This ring piston works the air clamp of a rotary table. Air at 0.5 MPa pushes it forward 0.6 mm, where it pinches a thin disc.

Axial positions are at rest, from the face where the anti-turn disc is screwed on.

- Cylinder: bore 236 mm, floor 14 mm behind.
- Fixed boss through the middle: 105.9 mm, carrying its own O-ring for a 106 mm bore.
- Brake disc: 232 mm in diameter, 5.2 mm in front; 0.3 mm of gap is wanted. It is gripped from 220 mm outward.
- Anti-turn disc: 0.8 mm spring steel, fixed to the boss, with eight M5 screws on a 192 mm circle. It must be free to bend inside 180 mm.
- Twelve return springs, 10 mm in diameter, on a 130 mm circle. They start 1.5 mm in front and are 13 mm long.
- Braking torque on the piston: up to 205 N m.
- Moist shop air. 300 a year.

Torque grows with radius, so the piston presses only at its rim: a nose from 220 to 232 mm, reaching 4.9 mm forward to leave the 0.3 mm gap.

The body is 235.9 mm across and carries a 3.5 mm O-ring. The groove's floor lies 3.1 mm from the cylinder wall, so the ring is squeezed only 11 per cent and drags little against the springs. The 106 mm bore is ground for the boss's O-ring, with a taper at the rear for fitting.

Behind, a ring 146 mm in diameter stands 2 mm proud. It rests on the cylinder's floor and leaves the air a space to act in. It also backs the spring pockets, which are 10.5 mm wide and leave 2.5 mm of floor.

In front, a hollow 180 mm wide and 2.5 mm deep lets the anti-turn disc bend as the piston moves. Each M5 screw carries 205 / 0.096 / 8 = 270 N.

I turn it from C45 and nickel-plate it against moisture in the air.

The part in CadQuery (millimetres):

```python
"""Piston. z runs to the rear; the face where the anti-turn disc is screwed on, the brief's datum, is at z = 126."""

import cadquery as cq

SLIDE = 0.1
EDGE = 0.5
PITCH = {3: 0.5, 4: 0.7, 5: 0.8, 6: 1, 8: 1.25, 10: 1.5}
GROOVE = {2: (2.7, 1.55), 3.5: (4.7, 2.9)}  # O-ring cord: groove width and depth
SLIDING_DEPTH = 3.1  # the piston's rings are squeezed 11 per cent, so that they drag little
CYLINDER_D, CYLINDER_ID, CYLINDER_FLOOR = 236, 106, 140
DISC_AT = 120
DISC_T = 0.8
DISC_D = 232
TRACK_ID = 220
DISC_GAP = 0.3
PISTON_NOSE = DISC_AT + DISC_T + DISC_GAP
PISTON_FACE = 126
PISTON_SEALS = 130.5
PISTON_STOP = 146
SPRING_PCDS = (92, 192)
SPRING_ROOM = (180, 128.5)
M5_TAP = 8
COIL_L = 13
COIL_PCD = 130
COIL_POCKET = 10.5
COIL_AT = 124.5
PISTON_D = CYLINDER_D - SLIDE
PISTON_BACK = CYLINDER_FLOOR - 2
PISTON_LEAD = (0.9, 2.5)  # depth and length of the taper in the bore


def tap_drill(m, pitch=None):
    return round(m - (pitch or PITCH[m]), 1)


# The half section, its outer edges broken
outside = [
    (DISC_D / 2 - EDGE, PISTON_NOSE),
    (DISC_D / 2, PISTON_NOSE + EDGE),
    (DISC_D / 2, PISTON_FACE),
    (PISTON_D / 2 - EDGE, PISTON_FACE),
    (PISTON_D / 2, PISTON_FACE + EDGE),
    (PISTON_D / 2, PISTON_BACK - EDGE),
    (PISTON_D / 2 - EDGE, PISTON_BACK),
    (PISTON_STOP / 2, PISTON_BACK),
    (PISTON_STOP / 2, CYLINDER_FLOOR - EDGE),
    (PISTON_STOP / 2 - EDGE, CYLINDER_FLOOR),
]
inside = [
    (CYLINDER_ID / 2 + PISTON_LEAD[0], CYLINDER_FLOOR),
    (CYLINDER_ID / 2, CYLINDER_FLOOR - PISTON_LEAD[1]),
    (CYLINDER_ID / 2, SPRING_ROOM[1] + EDGE),
    (CYLINDER_ID / 2 + EDGE, SPRING_ROOM[1]),
    (SPRING_ROOM[0] / 2, SPRING_ROOM[1]),
    (SPRING_ROOM[0] / 2, PISTON_FACE + EDGE),
    (SPRING_ROOM[0] / 2 + EDGE, PISTON_FACE),
    (TRACK_ID / 2, PISTON_FACE),
    (TRACK_ID / 2, PISTON_NOSE + EDGE),
    (TRACK_ID / 2 + EDGE, PISTON_NOSE),
]
piston = (
    cq.Workplane("XZ")
    .polyline(outside + inside)
    .close()
    .revolve(360, (0, 0, 0), (0, 1, 0))
)

# O-ring groove
seal_groove = (
    cq.Workplane("XY", origin=(0, 0, PISTON_SEALS))
    .circle(CYLINDER_D / 2 + 1)
    .circle(CYLINDER_D / 2 - SLIDING_DEPTH)
    .extrude(GROOVE[3.5][0])
)
piston = piston.cut(seal_groove)

# Tapped holes for the anti-turn disc's M5 screws; the drill goes two pitches past the thread
face = cq.Workplane("XY", origin=(0, 0, PISTON_FACE))
piston = (
    piston.copyWorkplane(face)
    .polarArray(SPRING_PCDS[1] / 2, 0, 360, 8)
    .circle(5 / 2)
    .cutBlind(M5_TAP - 1)
)
piston = (
    piston.copyWorkplane(face)
    .polarArray(SPRING_PCDS[1] / 2, 0, 360, 8)
    .circle(tap_drill(5) / 2)
    .cutBlind(M5_TAP - 1 + 2 * PITCH[5])
)

# Coil pockets
piston = (
    piston.copyWorkplane(face)
    .polarArray(COIL_PCD / 2, 0, 360, 12)
    .circle(COIL_POCKET / 2)
    .cutBlind(COIL_AT + COIL_L - PISTON_FACE)
)

result = piston
```
